- Base of a robot arm's two-finger claw: it hangs on the wrist's horn and carries the claw's servo and pivots.
- Datum: the horn's face (x = 0, forward) and the roll axis (y = 0, z = 0).
- Horn: 20 mm across. One M3 thread is for this part, at z = 7. The centre screw's head is 5.5 mm wide and 2 mm high.
- A small flange bolts on from below at x = 8, y = ±5.5 (M3) and takes the horn's lower thread.
- Servo below: shaft at (25, -14.25), with a boss 13 mm across that rises to z = 0.8. It hangs on four posts with M3 threads, tops at z = 0, at x = 20 and 30, y = -0.75 and -48.75.
- M3 pivots at (25, 14.25) and (45, ±5).
- The shut fingers begin at x = 51.75, in this part's plane.
- Load: claw and block, 0.11 N m at the horn; 1.08 N m in roll.
- 5,000 a year.

Everything mounts on one level, so the part is a flat plate with its rear end bent up against the horn. It is stamped from 2 mm 5052-H32, its underside on the roll axis.

The lip is 20 mm wide and 11.5 mm high and has one screw hole. A notch 6.5 mm wide clears the horn's centre screw. Beside the notch 13.5 mm of sheet is left at the bend, so even alone it sees only 110 / 9 = 12 MPa from the weight of claw and block.

Post and pivot holes are 3.1 mm, a close fit on M3, because they set the gears' centres and the linkage. One press tool pierces them, so their spacing repeats.

A 14 mm hole lets the servo's boss through. A rail 16.5 mm wide runs out to the far posts, with a window in it. The nose stops at x = 50, 1.75 mm short of the shut fingers. A slot and two plain holes complete the plate.

The part in CadQuery (millimetres):

```python
"""Claw plate."""

import cadquery as cq

SHEET = 2
BEND_R = 2  # inside; the least that 5052-H32 bears
OUTER_R = BEND_R + SHEET
BOLT_D = 3.2
BOLT_R = 7
SHAFT_X = 10.5
EAR_X, EAR_PITCH = 24, 10  # standard servo: its ear holes, and so the posts, stand 48 x 10 apart
GEAR_X = 25
MODULE = 1.5
TEETH = 19
GEAR_Y = MODULE * TEETH / 2
LINK_X = GEAR_X + 20
LINK_Y = 5
PIVOT_D = 3.1  # close clearance on M3, for the screws that place a pivot or a post
LIP_W, LIP_H, LIP_R = 20, 11.5, 8
NOTCH_W = 6.5  # room for the wrist horn's centre screw
FLANGE_BOLT_X = 8
FLANGE_BOLT_Y = 5.5
PLATE_WAIST_X, PLATE_HALF_W, PLATE_SHOULDER, PLATE_NOSE_X, PLATE_NOSE_Y, PLATE_CORNER = 7, 19.5, 4, LINK_X + 5, 8.5, 3
RAIL_W, RAIL_END, WINDOW_W, WINDOW_END = 16.5, 3.5, 8.5, 3.5
BOSS_HOLE_D = 14
PLATE_HOLES = ((GEAR_X + 13, 8), (GEAR_X - 12, 4))
SLOT_Y, SLOT_L, SLOT_W = 7, 13, 4.5
POST_Y = (-GEAR_Y - SHAFT_X + EAR_X, -GEAR_Y - SHAFT_X - EAR_X)


def lip():
    """The end that is bent up against the wrist horn, with its outer corners rounded."""
    bent = (
        cq.Workplane("XZ")
        .moveTo(OUTER_R + 1, 0)
        .hLineTo(OUTER_R)
        .tangentArcPoint((0, OUTER_R), relative=False)
        .vLineTo(LIP_H + 1)
        .hLineTo(SHEET)
        .vLineTo(OUTER_R)
        .tangentArcPoint((OUTER_R, SHEET), relative=False)
        .hLineTo(OUTER_R + 1)
        .close()
        .extrude(LIP_W, both=True)
    )
    face = cq.Workplane("YZ").rect(LIP_W, 2 * LIP_H).extrude(OUTER_R + 1).edges("|X").fillet(LIP_R)
    bolt = cq.Workplane("YZ").center(0, BOLT_R).circle(BOLT_D / 2).extrude(OUTER_R)
    notch = cq.Workplane("YZ").rect(NOTCH_W, 2 * OUTER_R).extrude(OUTER_R)
    return bent.intersect(face).cut(bolt).cut(notch)


FLANGE_HOLES = [(FLANGE_BOLT_X, y) for y in (-FLANGE_BOLT_Y, FLANGE_BOLT_Y)]
POSTS = [(GEAR_X + x, y) for y in POST_Y for x in (-EAR_PITCH / 2, EAR_PITCH / 2)]


def in_rail_corner(edge):
    """Whether an upright edge stands where the rail meets the sloping sides."""
    return -PLATE_HALF_W + 1 < edge.Center().y < -PLATE_HALF_W + 4


def claw_plate_flat(start):
    """The flat of the claw plate from x = start on, with its holes and the servo's window."""
    side = [(start, LIP_W / 2), (PLATE_WAIST_X, LIP_W / 2), (GEAR_X - PLATE_SHOULDER, PLATE_HALF_W), (GEAR_X + PLATE_SHOULDER, PLATE_HALF_W), (PLATE_NOSE_X, PLATE_NOSE_Y)]
    rail_l = RAIL_END - POST_Y[1]
    rail = cq.Workplane("XY").center(GEAR_X, -rail_l / 2).rect(RAIL_W, rail_l).extrude(SHEET)
    window_l = -POST_Y[1] - WINDOW_END - GEAR_Y
    window = (
        cq.Workplane("XY")
        .center(GEAR_X, -GEAR_Y - window_l / 2)
        .rect(WINDOW_W, window_l)
        .extrude(SHEET)
        .edges("|Z")
        .fillet(SHEET / 2)
    )
    return (
        cq.Workplane("XY")
        .polyline([(x, -y) for x, y in side] + side[::-1])
        .close()
        .extrude(SHEET)
        .union(rail)
        .edges("|Z")
        .filter(lambda e: e.Center().x > start + 1 and not in_rail_corner(e))
        .fillet(PLATE_CORNER)
        .edges("|Z")
        .filter(in_rail_corner)
        .fillet(SHEET / 2)
        .pushPoints([(GEAR_X, -GEAR_Y)])
        .circle(BOSS_HOLE_D / 2)
        .cutThruAll()
        .cut(window)
        .pushPoints([(GEAR_X, SLOT_Y)])
        .slot2D(SLOT_L, SLOT_W)
        .cutThruAll()
    )


plate = claw_plate_flat(OUTER_R)
plate = plate.pushPoints(FLANGE_HOLES).circle(BOLT_D / 2).cutThruAll()
for x, d in PLATE_HOLES:
    plate = plate.pushPoints([(x, 0)]).circle(d / 2).cutThruAll()
plate = (
    plate.pushPoints([*POSTS, (GEAR_X, GEAR_Y), (LINK_X, LINK_Y), (LINK_X, -LINK_Y)])
    .circle(PIVOT_D / 2)
    .cutThruAll()
)

result = plate.union(lip())
```
